- This link carries a servo crank's motion to a robot thumb, which it swings through 89°.
- Datum: crank pin, M3. The thumb's pin, also M3, lies 80.5 mm away.
- Crank end: runs in a fork 5.6 mm high.
- Thumb end: lies 0.3 mm under the thumb's arm. The pin comes from above, and its nut has to be held in the link.
- Crank: 34 mm long. It is solid up to 19 mm from its axis, where it is 9.5 mm wide to each side. With the thumb spread, link and crank are folded to 33°.
- Load: the servo's 1.1 N m stall gives 1.1 / (0.034 × sin 33°) ≈ 60 N, push or pull.
- Indoors; two a year.

With the thumb spread, a straight link would run through the solid part of the crank. The link is therefore bowed by 9.5 mm, which leaves about 2 mm beside the crank.

The bow costs bending: 60 N × 9.5 mm on a section 5 mm thick and 9.5 mm wide gives 7.6 MPa, and 1.3 MPa of direct load comes on top. Solid PLA carries 9 MPa with ease when the load runs along the layers, so the link is printed flat.

It is 5 mm thick, which leaves 0.3 mm above and below in the fork. The eyes are 11.6 mm across with 3.2 mm holes for the pins. At the thumb's end a hexagonal pocket opens downward and keeps the nut from turning; 1.6 mm of material stays above it.

The model, in build123d:

```python
"""Swing link. From the crank's pin at the origin along x, bowed round the crank's hub."""

import math
from build123d import *

PLAY = 0.3  # a side, between prints that slide
M3_PIVOT = 3.2
NUT_ROOM = 5.7
SERVO_L = 40.7
SERVO_W = 19.7
SERVO_END = 10.2
SERVO_MID = SERVO_L / 2 - SERVO_END
ADAPTER_X = -59.0
CRANK_AXIS = (ADAPTER_X - PLAY - SERVO_W / 2, SERVO_MID)
CRANK_R = 34.0
CRANK_POSE = 263
SWING_LINK_T = 5.0
SWING_LINK_W = 9.5
SWING_LINK_BOW = 9.5
SWING_PIN = (-108.0, 49.0)
X = Vector(1, 0, 0)
Z = Vector(0, 0, 1)


def sin(degrees):
    return math.sin(math.radians(degrees))


def cos(degrees):
    return math.cos(math.radians(degrees))


def polar(r, angle, at=(0, 0)):
    return at[0] + r * cos(angle), at[1] + r * sin(angle)


def facing(at, out, x=None):
    """A place whose z points along `out`."""
    return Plane(origin=at, z_dir=out, x_dir=x).location


def outline(points):
    return upward_face(Wire.make_polygon([(x, y, 0) for x, y in points]))


def upward_face(wire):
    face = Face(wire)
    return face if face.normal_at().Z > 0 else -face


def slab(sketch, z0, z1, plane=Plane.XY, mode=Mode.ADD):
    """Extrudes a sketch between two heights over a plane."""
    extrude(plane.offset(z0) * sketch, z1 - z0, dir=plane.z_dir, mode=mode)


def hexagon(flats):
    return outline([polar(flats / 2 / cos(30), a) for a in range(0, 360, 60)])


def nut_pocket(place, depth):
    slab(hexagon(NUT_ROOM), 0, depth, Plane(place), Mode.SUBTRACT)


CRANK_PIN = polar(CRANK_R, CRANK_POSE, CRANK_AXIS)

length = math.dist(CRANK_PIN, SWING_PIN)
with BuildPart() as p:
    with BuildSketch():
        with BuildLine():
            bow = SagittaArc((0, 0), (length, 0), SWING_LINK_BOW)
        SlotArc(bow, SWING_LINK_W)
        with Locations((0, 0), (length, 0)):
            Circle(5.8)
            Circle(M3_PIVOT / 2, mode=Mode.SUBTRACT)
    extrude(amount=SWING_LINK_T)
    nut_pocket(facing((length, 0, SWING_LINK_T - 1.6), -Z, X), SWING_LINK_T)

result = p.part
```
